Two posts hold a free-turning film roller over a base plate. We make 60 machines a year, so 120 posts.

Datum: the base's top and the post's inner face. The roller's axis is 86 mm up. Each end carries a 6801 ball bearing, 12 x 21 x 5 mm, pressed on a 12 mm journal with its inner side level with the post's inner face. The inner ring, 14.9 mm across outside, turns. The outer ring stands, and must be free to slide so the roller can take up its own length, with 0.2 mm of float. The journal goes on to 10 mm past the inner face.

The base is 15 mm aluminium, can be tapped, and ends 25 mm outside the inner face. Film pull and the roller's weight come to about 10 N on each post. The room is dry and indoors.

With 10 N to carry, the bearing's seat decides the shape. The post is an inverted T in 6061, milled to 12 mm thick, so the journal ends 2 mm inside its outer face.

The seat is 21.01 mm across for a sliding fit and 5.2 mm deep, which gives the 0.2 mm float. A 0.5 mm lead-in helps the ring enter. Behind it an 18 mm hole goes through, leaving a 1.5 mm ledge that touches only the outer ring. The seat is masked when the post is anodised, to keep its fit.

The column is 27 mm wide, so 3 mm of metal stands beside the bearing, and 99 mm high. The foot is 58 mm long and 12 high, with M5 clearance holes 42 mm apart. That spacing lets a 10 mm washer lie flat just outside the 2.5 mm root radius.

The part in CadQuery (millimetres):

```python
"""Guide post, lying on its inner face (z = 0); y runs up from the base's top."""

import cadquery as cq

CLEAR = {2: 2.4, 3: 3.4, 4: 4.5, 5: 5.5, 6: 6.6}
ROOT_R = 2.5  # inside corners between column and foot
GUIDE_BEARING = dict(d=21, w=5)  # ISO 15, 6801
RING_PLAY, RING_FLOAT, SEAT_EDGE = 0.01, 0.2, 0.5  # the ring that stands slides in its seat: H7
RELIEF_D = 18
GUIDE = dict(axis=86, h=99, w=27, t=12, foot=58, foot_h=12, corner=6, span=42, screw=5)
SIDES = (-1, 1)


def post(p):
    """An inverted T with a screw hole in each toe."""
    foot = cq.Workplane("XY").box(p["foot"], p["foot_h"], p["t"], centered=(True, False, False))
    stem = (
        cq.Workplane("XY")
        .box(p["w"], p["h"], p["t"], centered=(True, False, False))
        .edges("|Z and >Y")
        .chamfer(p["corner"])
    )
    roots = cq.selectors.BoxSelector(
        (-p["w"] / 2 - 1, p["foot_h"] - 1, -1),
        (p["w"] / 2 + 1, p["foot_h"] + 1, p["t"] + 1),
    )
    return (
        foot.union(stem)
        .edges("|Z")
        .edges(roots)
        .fillet(ROOT_R)
        .faces("<Y")
        .workplane(origin=(0, 0, p["t"] / 2))
        .pushPoints(toe_holes(p))
        .hole(CLEAR[p["screw"]])
    )


def toe_holes(p):
    return [(e * p["span"] / 2, 0) for e in SIDES]


guide = (
    post(GUIDE)
    .faces("<Z")
    .workplane(origin=(0, GUIDE["axis"], 0))
    .cboreHole(RELIEF_D, GUIDE_BEARING["d"] + RING_PLAY, GUIDE_BEARING["w"] + RING_FLOAT)
    .faces("<Z")
    .edges("%CIRCLE")
    .edges(cq.selectors.RadiusNthSelector(-1))
    .chamfer(SEAT_EDGE)
)

result = guide
```
